The nose of a 260 g toy car rides on a 12 mm steel ball that must roll in every direction, and this part holds the ball. Heights count from the floor, on the ball's axis. The car's circuit board has its underside at 14.9 and 2.2 mm holes 8.2 to each side. Four 3.5 mm steel balls bear on the big one from above. A flat cap 1.7 thick lies under the board and keeps them down; it is a disc 12.1 across with four lobes 3.4 wide that end 7.2 from the axis, each with a 2.4 wide tongue out to 7.65. The nose load is about 1 N, and the car crosses mat joins 1 mm high.

Steel balls rub on this part all the time, so it is moulded in acetal, which slides well on steel without grease.

The bowl has a radius of 6.2, which gives the ball 0.2 play. It stops 2.2 above the floor, where its mouth is 9.8 across: too narrow for the ball to drop out when the car is lifted, and high enough for the joins. The bowl widens only upward, so one core draws straight out.

The small balls sit 5.6 from the axis in four pockets that open at the top, where the cap's lobes close them. Behind each pocket a window 2.7 wide pierces the wall. It is narrower than the 3.5 ball, which therefore bears on the window's edges and can't escape.

Two ears, 5 wide, rise to the board at 8.2 from the axis. Each has a 1.6 hole, 7.4 deep, for a 2 mm tapping screw through the board.

The model, in CadQuery:

```python
"""Caster cage. Open at the top; its lip is narrower than the ball. z = 0 is the floor."""

import cadquery as cq
from math import radians, sqrt, tan

SIDES = (-1, 1)  # left, right
FINE_DRAFT = 0.6  # degrees
PCB = 1.6
TYRE_D = 43
AXLE_Z = TYRE_D / 2
MOTOR_H = 10
DECK = AXLE_Z - MOTOR_H / 2  # the circuit board's top face
BELLY = DECK - PCB
BALL_D, ROLLER_D, BALL_PLAY = 12, 3.5, 0.2
ROLLERS, ROLLER_R = 4, 5.6
CAGE_D, CAGE_FOOT, CAGE_LIP, CAGE_LIP_D = 15.6, 3.4, 2.2, 11.6
WINDOW_W = 2.7  # 0.8 narrower than the roller that bears behind it
CAGE_EAR_Y, CAGE_EAR_D, CAGE_EAR_Z = 8.2, 5, 6
PILOT_D, PILOT_L = 1.6, 7.4  # for a tapping screw 2 x 8
ROLLER_Z = BALL_D / 2 + sqrt(((BALL_D + ROLLER_D) / 2 + 0.02) ** 2 - ROLLER_R**2)
ROLLER_SEAT = ROLLER_R - BALL_PLAY / 2  # the centre of its slot's round end
ROLLER_FLOOR = ROLLER_Z - ROLLER_D / 2 - BALL_PLAY

lean = (BELLY - CAGE_FOOT) * tan(radians(FINE_DRAFT))
socket = BALL_D / 2 + BALL_PLAY

body = (
    cq.Workplane("XZ")
    .polyline([
        (0, CAGE_LIP),
        (CAGE_LIP_D / 2, CAGE_LIP),
        (CAGE_D / 2 - lean, CAGE_FOOT + 0.4),
        (CAGE_D / 2, BELLY),
        (0, BELLY),
    ])
    .close()
    .revolve(360, (0, 0), (0, 1))
)
ears = (
    cq.Workplane(cq.Plane(origin=(0, 0, BELLY), xDir=(1, 0, 0), normal=(0, 0, -1)))
    .slot2D(2 * CAGE_EAR_Y + CAGE_EAR_D, CAGE_EAR_D, 90)
    .extrude(BELLY - CAGE_EAR_Z, taper=FINE_DRAFT)
)
bowl = (
    cq.Workplane("XZ")
    .moveTo(0, BALL_D / 2 - socket)
    .threePointArc(
        (socket * sqrt(0.5), BALL_D / 2 - socket * sqrt(0.5)),
        (socket, BALL_D / 2),
    )
    .lineTo(socket + lean, BELLY)
    .lineTo(0, BELLY)
    .close()
    .revolve(360, (0, 0), (0, 1))
)
seats = (
    cq.Workplane("XY")
    .workplane(offset=ROLLER_FLOOR)
    .polarArray(ROLLER_SEAT - 1, 180 / ROLLERS, 360, ROLLERS)
    .slot2D(2 + ROLLER_D + BALL_PLAY, ROLLER_D + BALL_PLAY)
    .extrude(BELLY - ROLLER_FLOOR, taper=-FINE_DRAFT)
)
windows = (
    cq.Workplane("XY")
    .workplane(offset=ROLLER_FLOOR)
    .polarArray(CAGE_D / 2, 180 / ROLLERS, 360, ROLLERS)
    .rect(ROLLER_D + 1, WINDOW_W)
    .extrude(BELLY - ROLLER_FLOOR, taper=-FINE_DRAFT)
)
pilots = (
    cq.Workplane("XY")
    .workplane(offset=BELLY)
    .pushPoints([(0, side * CAGE_EAR_Y) for side in SIDES])
    .circle(PILOT_D / 2)
    .extrude(-PILOT_L)
)
cage = body.union(ears).cut(bowl).cut(seats).cut(windows).cut(pilots)

result = cage
```
